A robot joint has a tube along its axis for cables, turning with the output. Design the disc that holds the tube's front end and closes the middle of the output face.

Measure from the gear carrier's front face, forward positive. The carrier has four M3 threads on a 33 mm circle at 45° + 90° steps. Round the tube it has an O-ring groove, 13.6 across, open at the front, which your part must cover. The ring around you has a bore of 42, and its face is at +6.5; nothing may stand out beyond it. The tube is 11.98 outside and 9.5 inside, and its end, chamfered 0.4 outside, comes to +5.5. Cables must slide past without catching.

The disc carries no joint torque, only the tube and the tug of the cables. For repair, tube and disc must come out forwards together with hand tools. Indoors, 1,000 a year.

Everything here is concentric except four holes, so the disc is turned from 7075-T6 bar, parted, faced and drilled, then hard anodised against rubbing cables. Its sizes hold after anodising: a layer 0.05 thick grows about 0.025 on each surface, so the tube's seat is bored 0.05 larger and the outside turned 0.05 smaller.

It is 6.5 thick, which brings it flush with the ring around it. At 41.94 across it has 0.03 of play a side, so it drops in and lifts out by hand.

The tube is bonded into a 12.02 seat, 5.5 deep. The 0.04 of play is the gap that retaining compound fills, and less the seat's 0.2 chamfer and the tube's 0.4 it is 4.9 long, which gives about π × 12 × 4.9 = 185 mm² of bond. A lip 1 mm thick, with the tube's own bore of 9.5, stops the tube and covers its end, so no cable meets that edge.

The flat underside closes the O-ring groove. Four M3 cap screws hold the disc, their heads sunk 3.1 deep. Once they are out and the tube's rear end is free, disc and tube leave as one piece.

CAD program (OpenSCAD, mm):

```openscad
// Centre disc, its front up. The carrier's front face, from which the brief measures, is at z = 59.5.

$fn = 96;

eps = 0.01;

SLIP = 0.03;  // the disc's play in the ring, on each side
SLIDE = 0.02;  // how much the tube's outside is under TUBE_D
BOND = 0.04;  // the gap that retaining compound fills
EDGE = 0.2;  // a broken edge
LEAD = 0.4;  // a lead-in
CLEAR = 3.4;  // clearance hole of an M3 screw
HEAD_BORE = 6;  // the seat of an M3 cap screw
HEAD_DEPTH = 3.1;
Z_OUTPUT = 66;
DISC_D = 42;
DISC_SCREWS = 4;
DISC_CIRCLE = 33;
DISC_ANGLE = 45;
BORE_D = 9.5;
Z_CARRIER_TOP = 59.5;
TUBE_D = 12;
Z_TUBE_TOP = 65;


// Places on a circle, each with its x pointing outward.
module on_circle(diameter, count, first = 0) {
    for (k = [0 : count - 1])
        rotate(first + k * 360 / count)
            translate([diameter / 2, 0, 0])
                children();
}


module centre_disc_section() {
    seat = (TUBE_D - SLIDE + BOND) / 2;
    outside = DISC_D / 2 - SLIP;
    bore = BORE_D / 2;
    polygon([
        [seat, Z_CARRIER_TOP + EDGE],
        [seat + EDGE, Z_CARRIER_TOP],
        [outside - LEAD, Z_CARRIER_TOP],
        [outside, Z_CARRIER_TOP + LEAD],
        [outside, Z_OUTPUT - EDGE],
        [outside - EDGE, Z_OUTPUT],
        [bore + EDGE, Z_OUTPUT],
        [bore, Z_OUTPUT - EDGE],
        [bore, Z_TUBE_TOP],
        [seat, Z_TUBE_TOP]
    ]);
}


module screw_hole() {
    translate([0, 0, Z_CARRIER_TOP - eps])
        cylinder(d = CLEAR, h = Z_OUTPUT - Z_CARRIER_TOP + 2 * eps);
    translate([0, 0, Z_OUTPUT - HEAD_DEPTH])
        cylinder(d = HEAD_BORE, h = HEAD_DEPTH + eps);
}


difference() {
    rotate_extrude()
        centre_disc_section();
    on_circle(DISC_CIRCLE, DISC_SCREWS, DISC_ANGLE)
        screw_hole();
}
```
